A robotic hand's thumb rotates on this bearing, through 60° at up to 51°/s. We need 600 a year, for clean indoor use. Distances run forward from the back face of the hand's frame, along the rotation axis.
- The frame's hole is 39 mm across and runs from 0 to 4.7 mm.
- The thumb's carrier has a journal of 36.9 mm before hard anodising, which adds 0.025 mm across, with a shoulder 41 mm across at 5.5 mm.
- A wheel on the carrier's rear end runs on the frame's back face with 0.1 mm of play, of which hard anodising takes 0.025 mm. The bearing must not stand out there.
- 15 N on the thumb's tip tilts the joint with up to 2 N m.

Slow turning, a hard journal and little room suit a plain bearing. Phosphor bronze runs well on hard-anodised aluminium, and the ring is turned and bored from tube in one chucking, so its bore and seat are concentric.

The bore is 37 mm, 0.1 mm over the bare journal; hard anodising takes 0.025 mm of that and pressing up to 0.017 mm, which leaves about 0.06 mm. The outside is 39.02 mm, for a 0.02 mm press fit, which leaves a wall of only 1 mm. The frame supports that wall all round.

A flange 41.5 mm across and 0.8 mm thick fills the space between frame and shoulder. It takes the tilting load at the largest radius: 2 N m across 41 mm is about 49 N. The sleeve is 4.5 mm long, so it ends 0.2 mm inside the frame and the wheel never touches it. A small lead-in starts it straight in its hole.

CAD program (OpenSCAD, mm):

```openscad
// Thumb ring. z = 0 is the flange's seat on the frame, 4.7 mm forward of the frame's back face, and z runs backward.

$fn = 180;

LEAD_IN = 0.35;
PRESS = 0.02;
// plain slewing bearing: seat, bore and length
THUMB_RING = [39, 37, 4.5];
RING_FLANGE = [41.5, 0.8];

// Pressed into its seat, lead-in first.
module bush(seat, bore, length, flange) {
    r = (seat + PRESS) / 2;
    inner = bore / 2;
    rotate_extrude()
        polygon([
            [inner, -flange[1]],
            [flange[0] / 2, -flange[1]],
            [flange[0] / 2, 0],
            [r, 0],
            [r, length - LEAD_IN],
            [r - 0.1, length],
            [inner, length]
        ]);
}

bush(THUMB_RING[0], THUMB_RING[1], THUMB_RING[2], RING_FLANGE);
```
